When someone shoves the table of a linear motor stage against its end with 250 N, one piece under the table must pass that force into a pair of polyurethane buffers, half to each, without breaking. Take the centre of the ceiling of the table's cross slot as datum, y across and z up, in mm: the slot is 6 wide, ends at y ±18.2, is 6 deep beyond y ±13.2 and has M2 threads at y ±8; under it hangs a magnet yoke, 25.4 wide, from z -4.5 to -12.5, and guides fill the space from y ±18.2 outward, down to z -6.7. The buffers are 5 wide, centred on y ±26.75, from z -17 to -9, with fixed walls at y ±29.5, screw heads below at z -16.6 and coils at z -13.3 out to y ±20.8; it works in room air, and we build 400 stages a year.

The force has to get round the yoke and under the guides, so the bar is a bridge with two legs, two arms and two paddles. All of it is one outline, milled from 7075-T6 flat bar and anodised.

It is 5.94 mm thick. With only 0.06 of play, the walls of the slot take the blow and the two M2 screws just hold the bar up. The bridge is 2.2 thick, because a 2 mm screw head under it then still clears the yoke by 0.3. The legs are 4.5 wide and stand 0.5 from yoke and rails.

The arms are 5.3 high and pass 0.5 under the guides. The legs are stressed most: 125 N × 11.2 mm / 26.9 mm³ = 52 MPa of twist, low for 7075. The paddles reach down to z = -16, 0.6 above the screw heads, and cover 4.75 × 7 mm of each buffer. Inside corners of 1.7 mm radius let a 3 mm cutter follow the outline.

CAD program (build123d, mm):

```python
"""Stop bar. Here x runs across the table, y up and z through the thickness; the slot's ceiling is at y = 24."""

from build123d import *

M2_CLEAR = 2.4
DOWN = (Align.CENTER, Align.CENTER, Align.MAX)
RAIL_H = 8
PAIR_W = 18
ROLLER_Y, ROLLER_Z = 27.2, 21.3
INNER_BACK = ROLLER_Y - PAIR_W / 2
SEAT_Z = ROLLER_Z - RAIL_H / 2
SEAT_EDGE = 29.5
FLOOR_Y = 23
RELIEF_R = 1.7
BAR_T, BAR_FIT, BAR_TOP, BAR_BRIDGE, BAR_CLEAR = 6, 0.06, 24, 2.2, 0.5
BAR_SCREW_YS, PADDLE_Z = (-8, 8), 8
YOKE_W = 25.4
YOKE_H = 8
YOKE_TOP = 19.5
AIR_GAP = 0.8
MOTOR_TOP = YOKE_TOP - YOKE_H - AIR_GAP


def stop_bar_plan():
    """Across the stage and up: a bridge over the yoke, legs beside it, arms under the guides, paddles."""
    inside, outside, tip = YOKE_W / 2 + BAR_CLEAR, INNER_BACK - BAR_CLEAR, SEAT_EDGE - BAR_CLEAR
    low, high = MOTOR_TOP + AIR_GAP, SEAT_Z - BAR_CLEAR
    half = [(inside, BAR_TOP - BAR_BRIDGE), (inside, low), (FLOOR_Y, low), (FLOOR_Y, PADDLE_Z), (tip, PADDLE_Z), (tip, high), (outside, high), (outside, BAR_TOP)]
    with BuildSketch() as plan:
        Polygon(*half, *[(-y, z) for y, z in reversed(half)], align=None)
        fillet([v for v in plan.vertices() if v.Y > PADDLE_Z], RELIEF_R)
    return plan.sketch


def facing(way, *points):
    """Places on a face that looks along way."""
    return Locations(*[Plane(point, z_dir=way) for point in points])


def bore(d, depth):
    Cylinder(d / 2, depth, align=DOWN, mode=Mode.SUBTRACT)


with BuildPart() as bar:
    extrude(stop_bar_plan(), (BAR_T - BAR_FIT) / 2, both=True)
    with facing((0, 1, 0), *[(y, BAR_TOP, 0) for y in BAR_SCREW_YS]):
        bore(M2_CLEAR, BAR_BRIDGE)

result = bar.part
```
